A desktop robot works over a flat, pale surface that also closes the storage tub below it. The surface lies in a rim opening of 347 x 297 mm, whose corners are cut at 45 degrees, 183 mm from the centre. The cuts are rounded into the left and right sides at a radius of 44 mm, and into the front and rear at 14 mm. A 4 mm ledge all round and two rails at x = ±55 mm carry it. Four fixed posts, 30 x 15 mm, stand through it at (±153.8, ±94.4) from the centre, turned so that their wide faces look along the diagonals. One hand must be able to tip it up from the front with the posts in place. Its rear edge then rests against a stop 110 mm behind the centre, and it must stay open by itself. A camera above the rear edge is calibrated on marks near the middle. 100 a year are needed.

The outline is flat and has many cut-outs, so it is laser-cut from 3 mm white acrylic, with no tool to pay for. The plate measures 346 x 296 mm, which leaves 0.5 mm all round.

The posts decide the notches. Flanks that followed the turned posts would catch as the plate tips. These run square to the plate's sides, at x = ±136.5 and y = ±77 mm, while the posts' nearest corners lie at 137.9 and 78.5. Tipping shortens the plate only from front to rear, so the side flanks stay clear at any angle. With the rear edge on its stop, the wings between the notches lean on the front posts at about 34 degrees and hold the plate open.

A 16 mm finger hole lies 108 mm in front of the centre. Five 2.5 mm holes are the camera's marks: four on a 90 mm square, and a fifth between the rear two, which shows which way round the pattern lies.

CAD program (CadQuery, mm):

```python
"""Work plate."""

import math
import cadquery as cq

ROOT2 = math.sqrt(2)
CORNERS = [(1, -1), (1, 1), (-1, 1), (-1, -1)]  # front right first, then anticlockwise seen from above
FAR = 500
BASE_PLAN = (181.5, 191, 156.5, 156.5, 52, 22)
STEP = 3.5
RIM_T = 4.5
PLATE_T, PLATE_PLAY, PLATE_CORNER = 3, 0.5, 1.5
NOTCH_R = 167
NOTCH_X, NOTCH_Y = 136.5, 77  # flanks square to the sides pass the posts at any tilt; the base fills the small corners that they leave
FINGER_D, FINGER_Y = 16, -108
MARK_D, MARK_PITCH = 2.5, 45
MARKS = [(x * MARK_PITCH, y * MARK_PITCH) for x, y in (*CORNERS, (0, 1))]


def outline(plan, inset=0):
    """The tub's eight-sided plan, drawn in by inset on all sides."""
    x, r, front, rear, side_r, end_r = (v - inset for v in plan)
    reach = r * ROOT2
    half = [(reach - front, -front), (x, x - reach), (x, reach - x), (reach - rear, rear)]
    points = [*half, *[(-a, b) for a, b in half[::-1]]]
    return (
        cq.Sketch()
        .polygon([*points, points[0]])
        .vertices("<X or >X")
        .fillet(side_r)
        .reset()
        .vertices("<Y or >Y")
        .fillet(end_r)
        .reset()
    )


def is_notch_corner(edge):
    c = edge.Center()
    return math.isclose(abs(c.x), NOTCH_X, abs_tol=1e-4) or math.isclose(abs(c.y), NOTCH_Y, abs_tol=1e-4)


part = cq.Workplane("XY").placeSketch(outline(BASE_PLAN, STEP + RIM_T + PLATE_PLAY)).extrude(PLATE_T)

reach = NOTCH_R * ROOT2
notch = [(NOTCH_X, FAR), (NOTCH_X, reach - NOTCH_X), (reach - NOTCH_Y, NOTCH_Y), (FAR, NOTCH_Y)]
for sx, sy in CORNERS:
    part = part.cut(cq.Workplane("XY").polyline([(sx * a, sy * b) for a, b in notch]).close().extrude(PLATE_T))

part = part.edges("|Z").filter(is_notch_corner).fillet(PLATE_CORNER)

result = (
    part.faces(">Z")
    .workplane(origin=(0, 0, 0))
    .pushPoints([(0, FINGER_Y)])
    .hole(FINGER_D)
    .pushPoints(MARKS)  # the camera is calibrated on these
    .hole(MARK_D)
)
```
